- A live contact held shut by solder. When the solder melts at 138 °C, this part must pull itself clear by at least 3 mm and stay clear.
- Datum: the board's face, in the plane where the part passes through it.
- Root: gripped in a 2.5 mm plastic plate on the board. The board is 1.6 mm thick, with a slot 8.6 x 0.5 mm for soldering.
- Solder pad: 5 mm wide, 3 mm high, 0.3 mm thick, centred 19.5 mm from the board. Its near face is parallel to the datum plane and 4.1 mm to one side.
- On the other side a wall stands 0.9 mm from the datum plane, near the free end.
- Pull on the solder: 0.5 to 2 N, without peeling it.
- Current: 10 A steady, surges of 10 kA (about 1,400 A²s).
- Enclosed air, warm for years.
- 100,000 a year.

It must carry 10 A with little loss and still spring after years under load. Beryllium copper strip, 8 x 0.15 mm, does both: about 0.6 mΩ to the solder, or 0.06 W at 10 A.

The shape shown is the soldered one, with the leaf leaning 15° and its last 3.4 mm flat on the pad. The pull is 3EIδ/L³ = 3 x 138,000 x 0.00225 x 4.7 / 17³ = 0.9 N. Root stress is 0.9 x 17 / 0.03 = 510 MPa, which needs spring temper.

The blank is made flat except for the tip. A cantilever's end slopes about 1.5 times its lean, so the tip is bent 23.5° beforehand to lie flat under load and not peel the joint.

Solder keys into a 1.5 mm hole in the tip. Once released, the leaf straightens until its tip meets the wall, over 3.5 mm from the solder. The root runs 1 mm through the board for soldering.

CAD program (FreeCAD, mm):

```python
"""Disconnect spring.

z = 0 is the board's face, and the free end points down. The part passes through the board
in the plane y = SPRING_Y, not y = 0; the solder lies on the +y side of it.
"""

from math import cos, radians, sin, tan

import FreeCAD as App
import Part
from FreeCAD import Vector

DISC_T = 2.5
PLATE_T = 0.5
NEUTRAL_Y = 10
PIN_END = 2.6
DISC_Y = NEUTRAL_Y - (PLATE_T + DISC_T) / 2
ELECTRODE_Y = DISC_Y - (PLATE_T + DISC_T) / 2
JOINT_T = 0.3
JOINT_Z = -19.5
JOINT_Y = ELECTRODE_Y - (PLATE_T + JOINT_T) / 2
CARRIER_T = 2.5
SPRING_W, SPRING_T, SPRING_R, TIP_L, KEY_HOLE = 8, 0.15, 0.4, 3.4, 1.5
LEAN = 15
TIP_Y, HEEL_Z, ROOT_Z = JOINT_Y - (JOINT_T + SPRING_T) / 2, JOINT_Z + TIP_L / 2, -CARRIER_T - 2 * SPRING_T
SPRING_Y = TIP_Y - (ROOT_Z - HEEL_Z) * tan(radians(LEAN))

# bend centres, and the directions to the start, middle and end of a bend
X0 = -SPRING_W / 2
BEND_R = SPRING_R + SPRING_T / 2
BEND_L = BEND_R * tan(radians(LEAN / 2))
ROOT_C = Vector(X0, SPRING_Y + BEND_R, ROOT_Z + BEND_L)
HEEL_C = Vector(X0, TIP_Y - BEND_R, HEEL_Z - BEND_L)
BEND_DIRS = [Vector(0, cos(radians(a)), sin(radians(a))) for a in (0, LEAN / 2, LEAN)]


def side(offset):
    """One long side of the strip's profile, offset along y from its middle line."""
    top = Vector(X0, SPRING_Y + offset, PIN_END)
    root = [ROOT_C - d * (BEND_R - offset) for d in BEND_DIRS]
    heel = [HEEL_C + d * (BEND_R + offset) for d in reversed(BEND_DIRS)]
    tip = Vector(X0, TIP_Y + offset, HEEL_Z - TIP_L)
    edges = [
        Part.LineSegment(top, root[0]).toShape(),
        Part.Arc(*root).toShape(),
        Part.LineSegment(root[2], heel[0]).toShape(),
        Part.Arc(*heel).toShape(),
        Part.LineSegment(heel[2], tip).toShape(),
    ]
    return edges, top, tip


def strip():
    front, front_top, front_tip = side(-SPRING_T / 2)
    back, back_top, back_tip = side(SPRING_T / 2)
    ends = [
        Part.LineSegment(front_top, back_top).toShape(),
        Part.LineSegment(front_tip, back_tip).toShape(),
    ]
    profile = Part.Wire(Part.sortEdges(front + back + ends)[0])
    return Part.Face(profile).extrude(Vector(SPRING_W, 0, 0))


# the fusible solder keys into this hole
key_hole = Part.makeCylinder(KEY_HOLE / 2, 2 * SPRING_T, Vector(0, TIP_Y - SPRING_T, JOINT_Z), Vector(0, 1, 0))
spring = strip().cut(key_hole)

result = spring
Part.show(result)
```
